To turn a robot's tool, a 15 mm wide 5GT belt from an 18-tooth pinion, 60.2 mm away, drives this part at 1/2.67 of the pinion's speed, with a peak of 9.6 N m, frequent reversals and no backlash allowed. It sits on the upper end of a spline nut, which has a 43.5 mm pilot and six M5 threads, 8 mm deep, on a 36 mm circle, while a 20 mm shaft slides through the middle. Taking the nut's end as zero, the belt's centre is at +9 mm, another pulley passes at +18, the heads of six screws on a 64 mm circle, each 7 mm across, rise to -3, and the walls around rim and belt stand at least 44 mm from the axis. The part is lowered in through an opening 79 mm across. A collar on the pinion guides the belt's upper edge. The yearly need is 400.

The ratio gives 18 × 2.67 = 48 teeth, a pitch radius of 38.2 mm and a belt pull of 9.6 / 0.0382 = 251 N. Aluminium 6061 keeps the reversing inertia low. The blank is turned, and the grooves are milled to bear on both flanks of the belt's teeth.

The toothed band is 15.7 mm wide for the 15 mm belt. A rim 78 mm across guides the belt's lower edge and passes down through the opening with 0.5 mm to spare all round. The top is open, so the belt can go on endwise.

Below the rim a 52 mm boss fits inside the ring of screw heads and carries the 2.5 mm deep pilot recess. The M5 heads are sunk 11 mm, so 12 mm screws reach 6 mm into the nut. A 23 mm bore clears the shaft by 1.5 mm.

CAD program (build123d, mm):

```python
"""Roll pulley, the same way up as in the brief. The nut's end, the brief's zero, is at z = 389."""

import functools
import math
from collections import namedtuple
from build123d import *

CLEAR = {2.5: 2.9, 3: 3.4, 4: 4.5, 5: 5.5, 6: 6.6, 8: 9}
LEAD_IN = 0.5
PLAY = 0.03  # of a pilot in its H7 bore
DRILL_POINT = 118
ABOVE = (0, 0, 1)
BELOW = (0, 0, -1)


def ring_of(diameter, count, start=0, at=(0, 0)):
    """Points on a bolt circle."""
    turns = [math.radians(start + 360 * k / count) for k in range(count)]
    return [(at[0] + diameter / 2 * math.cos(t), at[1] + diameter / 2 * math.sin(t)) for t in turns]


def polar(radius, angle, at=(0, 0)):
    return ring_of(2 * radius, 1, angle, at)[0]


def level(points, z):
    return [(x, y, z) for x, y in points]


def section(points):
    """Half the section of a round piece, from (radius, height) corners."""
    with BuildSketch(Plane.XZ) as half:
        Polygon(*points, align=None)
    return half.sketch


Holes = namedtuple("Holes", "name at along d depth end thread length reamed sink", defaults=("through", 0, 0, False, 0))


def drill(*rows):
    """Cuts rows of holes from the piece that is being built."""
    for row in rows:
        r = row.d / 2
        mouth = [(row.thread / 2, 0), (row.thread / 2, row.length), (r, row.length)] if row.thread else [(r, 0)]
        if row.sink:
            mouth = [(row.sink / 2, 0), (r, row.sink / 2 - r)]
        tip = r / math.tan(math.radians(DRILL_POINT / 2)) if row.end == "point" else 0
        wall = mouth[:-1] if row.thread and row.length == row.depth else mouth + [(r, row.depth)]
        tool = Solid.revolve(section([(0, 0), *wall, (0, row.depth + tip)]).face(), 360, Axis.Z)
        with Locations(*[Plane(point, z_dir=row.along).location for point in row.at]):
            add(tool, mode=Mode.SUBTRACT)


Nut = namedtuple("Nut", "body low flange_d flange_z circle pilot ends pulley_circle thread")
SPLINE_NUT = Nut(56, 340, 72, 376, 64, 43.5, (326, 389), 36, 5)


class Tooth(namedtuple("Tooth", "name pitch back land high depth root crown")):
    """high: the belt's tooth. depth, root, crown: the pulley's groove and its two radii.
    The grooves are cut without backlash: their root is the arc of the tooth's flanks, and only its tip runs clear."""

    @property
    def flank(self):
        """Points of a tooth from its tip to its widest place: along the belt, and deep."""
        centre = self.depth - self.root
        tip = math.degrees(math.asin((self.high - centre) / self.root))
        return [polar(self.root, tip * k / 3, (0, centre)) for k in (3, 2, 1, 0)]

    def pitch_r(self, teeth):
        return teeth * self.pitch / (2 * math.pi)

    def tip_d(self, teeth):
        return round(2 * (self.pitch_r(teeth) - self.land), 2)


COARSE = Tooth("5GT", 5, 0.95, 0.57, 1.93, 2.05, 1.6, 0.5)
TIP_STOCK = 0.2


class Stage(namedtuple("Stage", "form small large teeth wide z")):
    """A belt from a small pulley to a large one further along x."""

    length = property(lambda s: s.teeth * s.form.pitch)
    radii = property(lambda s: (s.form.pitch_r(s.small), s.form.pitch_r(s.large)))

    @property
    def centres(self):
        (r1, r2), span = self.radii, self.length / 2
        for _ in range(30):
            a = math.asin((r2 - r1) / span)
            span = (self.length - r1 * (math.pi - 2 * a) - r2 * (math.pi + 2 * a)) / (2 * math.cos(a))
        return span

    lean = property(lambda s: math.asin((s.radii[1] - s.radii[0]) / s.centres))
    run = property(lambda s: s.centres * math.cos(s.lean))
    pinion = property(lambda s: (s.form, s.small, 90 + math.degrees(s.lean)))  # form, teeth, angle of a groove
    wheel = property(lambda s: (s.form, s.large, 90 + math.degrees(s.lean + s.run / s.radii[1])))


SECOND_STAGE = Stage(COARSE, 18, 48, 59, 15, 398)
ROLL_PULLEY_Z, ROLL_PULLEY_RIM, ROLL_PULLEY_BOSS, ROLL_PULLEY_SINK = (386.5, 390.3, 406), 78, 52, 11  # heights: bottom, teeth from and to
PULLEY_BORE = 23


@functools.cache
def toothed(form, teeth, phase):
    """The outline of a pulley: each groove has a round root, and flares over a radius into the tip circle."""
    tip, step = form.tip_d(teeth) / 2, 360 / teeth
    root, crown, reach = tip - form.depth + form.root, tip - form.crown, form.root + form.crown
    half = math.degrees(math.acos((root ** 2 + crown ** 2 - reach ** 2) / (2 * root * crown)))
    x, y = polar(crown, half)
    x, y = root + (x - root) * form.root / reach, y * form.root / reach
    with BuildLine() as groove:
        RadiusArc(polar(tip, -half), (x, -y), -form.crown)
        ThreePointArc((x, -y), (tip - form.depth, 0), (x, y))
        RadiusArc((x, y), polar(tip, half), -form.crown)
        RadiusArc(polar(tip, half), polar(tip, step - half), -tip)
    return Face(Wire([edge.rotate(Axis.Z, phase + k * step) for k in range(teeth) for edge in groove.edges()]))


def blank_r(form, teeth, _):
    return form.tip_d(teeth) / 2 + TIP_STOCK


def cut_teeth(pulley, low, high):
    """Cuts the rim of the piece that is being built to a pulley's outline."""
    with BuildSketch(Plane.XY.offset(low)) as scrap:
        Circle(blank_r(*pulley) + 1)
        add(toothed(*pulley), mode=Mode.SUBTRACT)
    extrude(scrap.sketch, amount=high - low, dir=ABOVE, mode=Mode.SUBTRACT)


def roll_pulley_section():
    """Its rim guides the belt's lower edge, and a collar on the pinion the upper one."""
    (low, teeth, top), face, pilot, tip = ROLL_PULLEY_Z, SPLINE_NUT.ends[1], (SPLINE_NUT.pilot + PLAY) / 2, blank_r(*SECOND_STAGE.wheel)
    inside = [(PULLEY_BORE / 2, top), (PULLEY_BORE / 2, face), (pilot, face), (pilot, low + LEAD_IN), (pilot + LEAD_IN, low)]
    return inside, [(tip, top), (tip, teeth), (ROLL_PULLEY_RIM / 2, teeth), (ROLL_PULLEY_RIM / 2, face), (ROLL_PULLEY_BOSS / 2, face), (ROLL_PULLEY_BOSS / 2, low)]


ROLL_PULLEY_SCREWS = level(ring_of(SPLINE_NUT.pulley_circle, 6), ROLL_PULLEY_Z[2])
ROLL_PULLEY_HOLES = [Holes("screws", ROLL_PULLEY_SCREWS, BELOW, CLEAR[5], ROLL_PULLEY_Z[2] - SPLINE_NUT.ends[1]), Holes("their heads", ROLL_PULLEY_SCREWS, BELOW, 9.5, ROLL_PULLEY_SINK, "flat")]

inside, outside = roll_pulley_section()
with BuildPart() as pulley:
    revolve(section(inside + outside[::-1]))
    cut_teeth(SECOND_STAGE.wheel, *ROLL_PULLEY_Z[1:])
    drill(*ROLL_PULLEY_HOLES)

result = pulley.part
```
